A robot tool hangs on posts like this, and this one also locates it. Heights run from the face of the aluminium plate on which it stands. The plate has a 5 mm seat, 1.4 mm deep. An M3 screw comes up from behind to 1.9 mm, and a 1.5 mm key pin stands 2.8 mm off the axis, below the face. On the side away from the key, a 4 mm ball at height 4.5 mm moves in square to the axis and must draw the post on, with up to 155 N. Its push outward is only 127 N. The post enters a 6.1 mm socket, 8 mm deep. In it stands a ground pin of 3.796 mm, full size from 8 to 5.8 mm and then tapering to its tip at 3.2 mm. Fit closely on that pin, which pushes sideways with 172 N. With no post there, the ball can lie against the pin. As it enters and as it leaves, the post must push the ball back. Needed: 1,000 a year, for 500,000 couplings.

The ball's seat decides most here. It is a cone of 60° with its axis at 4.32 mm, 0.18 mm below the ball's centre. The ball therefore bears on the flank toward the tip and draws the post in. After friction of 0.10 at seat and guide, 127 N outward becomes 127 × 1.22 = 155 N of pull. A 90° cone would give less.

The post is 6 mm across and 7.4 mm high, 0.6 mm short of the socket's floor. Its 3.8 mm bore has at least 0.004 mm of play on the pin and ends at 2.6 mm, beyond the pin's tip; M3 thread fills the foot below. The tip is one cone, 0.8 mm long, down to 4.5 mm, which finds the socket and pushes back the ball.

A 4.98 mm spigot centres it, and a groove fits the key pin so that the seat faces the ball.

Stainless 420 is turned, keyed and cross drilled soft, then hardened, and ground outside, in the bore and in the seat.

The model, in build123d:

```python
"""Locking post."""

from build123d import *

EDGE = 0.2
LEAD_IN = 0.3
CENTRE = [(0, 0)]
M3 = 3
AXIS_Z = -4.5  # of the ball, as the socket's part counts it: heights run the other way there
POST_D, POST_H, POST_TIP_L, POST_MOUTH = 6, 7.4, 0.8, 4.1
POST_TIP_D = 4.5  # one cone, which reaches far enough in to push back a dry ball that lies against its pin
POST_BORE = 3.8
POST_FLOOR = 2.6
SPIGOT_PLAY = 0.02
SPIGOT_L = 1.3
SPIGOT_SEAT_D = 5
CROSS_D, SEAT_D, SEAT_ANGLE, SEAT_OFFSET = 2, 4, 60, 0.18  # the offset makes the ball pull
SEAT_Z = -AXIS_Z - SEAT_OFFSET
KEY_HOLE = 1.55
KEY_AT = 2.8
DOWN = (Align.CENTER, Align.CENTER, Align.MAX)


def level(z):
    return Plane.XY.offset(z)


def half_section(points, plane=Plane.XZ):
    """The (radius, length) outline of a round piece or bore."""
    with BuildSketch(plane) as section:
        with BuildLine():
            Polyline(points, close=True)
        make_face()
    return section.sketch


def sink(plane, places, d, depth, lead=EDGE):
    """Cuts flat holes with chamfered mouths into the piece that is being built."""
    with Locations(plane), Locations(*places):
        Cylinder(d / 2, depth, align=DOWN, mode=Mode.SUBTRACT)
        if lead:
            Cone(d / 2, d / 2 + lead, lead, align=DOWN, mode=Mode.SUBTRACT)


bore = POST_BORE
seat = SPIGOT_SEAT_D

spigot, mouth = (seat - SPIGOT_PLAY) / 2, Plane((-POST_D / 2, 0, SEAT_Z), z_dir=(-1, 0, 0))
with BuildPart() as body:
    revolve(half_section([(M3 / 2, -SPIGOT_L), (spigot, -SPIGOT_L), (spigot, 0), (POST_D / 2, 0),
                          (POST_D / 2, POST_H - POST_TIP_L), (POST_TIP_D / 2, POST_H), (M3 / 2, POST_H)]))
    chamfer(body.faces().sort_by(Axis.Z)[0].outer_wire().edges(), LEAD_IN)
    sink(level(POST_H), CENTRE, bore, POST_H - POST_FLOOR, (POST_MOUTH - bore) / 2)
    with Locations(mouth):
        CounterSinkHole(CROSS_D / 2, SEAT_D / 2, counter_sink_angle=SEAT_ANGLE)
    sink(Plane.XY, [(KEY_AT, 0)], KEY_HOLE, SPIGOT_L, 0)

result = body.part
```
